The operator's controls for a router, all but the emergency stop and start buttons on the machine itself, sit in one panel at the front of its control box. Design that panel; we need 400 a year.

It drops into a plastic frame with an opening of 256.8 × 97.8 mm, its middle 52.5 mm above the box's underside. Screw bosses for 2.9 mm tapping screws are at ±122.5 and ±43.5 mm from the middle.

Positions of the controls are (across from the middle, up from the box's underside):
- twin rocker switch, snap-in, cut-out 22.2 × 28.2 mm, at (−77, 27)
- speed dial's potentiometer, M7 neck, at (−7, 29), with an anti-turn lug of 1.2 × 2.8 mm at 7.8 mm to its right
- 3 mm lamps at (−46, 29) and (20, 33)

Mains is behind it, so it must be possible to earth the panel. Fingers push and turn the controls; nothing else loads it.

A flat sheet with holes is all this needs, and laser cutting makes every opening in one pass without a punch tool. I use 5052 aluminium, 1.21 mm thick: it can be earthed through a welded stud, and the switch's barbs can snap behind it.

The blank is 256 × 97 mm with 1 mm corners. That leaves 0.4 mm all round in the frame, room for the powder coat and the frame's own spread. Four 3.4 mm holes sit over the bosses.

The switch gets its exact cut-out, since it holds by snapping in. The other openings are a little larger than what they take, so that parts still enter after coating: 7.3 mm for the M7 neck, 3.3 mm for each lamp, and 1.6 × 3.2 mm for the lug. The lug's slot matters. Without it, turning the dial against its end stop would twist the potentiometer and its wires.

The part in CadQuery (millimetres):

```python
"""Front panel."""

import cadquery as cq

SIDES = (-1, 1)
BOX_W = 264
BOX_H = 105
PANEL_T = 1.21
BEZEL_RIM = 3.6
TAPPING_CLEAR = 3.4
PANEL_W, PANEL_H = BOX_W - 2 * BEZEL_RIM - 0.8, BOX_H - 2 * BEZEL_RIM - 0.8
PANEL_SCREWS = [(a * (BOX_W / 2 - 9.5), b * (BOX_H / 2 - 9)) for a in SIDES for b in SIDES]
ROCKER_AT, ROCKER_CUT, DIAL_AT, RED_LAMP_AT, GREEN_LAMP_AT = (-77, 27), (22.2, 28.2), (-7, 29), (-46, 29), (20, 33)
POT_THREAD = 7
LAMP_D = 3
POT_LUG, LUG_SIZE = 7.8, (1.2, 2.8)  # keeps the potentiometer from turning


def panel_blank():
    """Drawn as seen from the front: x across from the middle, y up from the box's underside."""
    return (
        cq.Sketch()
        .push([(0, BOX_H / 2)])
        .rect(PANEL_W, PANEL_H)
        .reset()
        .vertices()
        .fillet(1)
        .reset()
        .push([(x, y + BOX_H / 2) for x, y in PANEL_SCREWS])
        .circle(TAPPING_CLEAR / 2, mode="s")
        .reset()
    )


def front_panel_flat():
    return (
        panel_blank()
        .push([ROCKER_AT])
        .rect(*ROCKER_CUT, mode="s")
        .reset()
        .push([DIAL_AT])
        .circle(POT_THREAD / 2 + 0.15, mode="s")
        .reset()
        .push([(DIAL_AT[0] + POT_LUG, DIAL_AT[1])])
        .rect(*[v + 0.4 for v in LUG_SIZE], mode="s")
        .reset()
        .push([RED_LAMP_AT, GREEN_LAMP_AT])
        .circle(LAMP_D / 2 + 0.15, mode="s")
        .reset()
    )


result = cq.Workplane("XY").placeSketch(front_panel_flat()).extrude(PANEL_T)
```
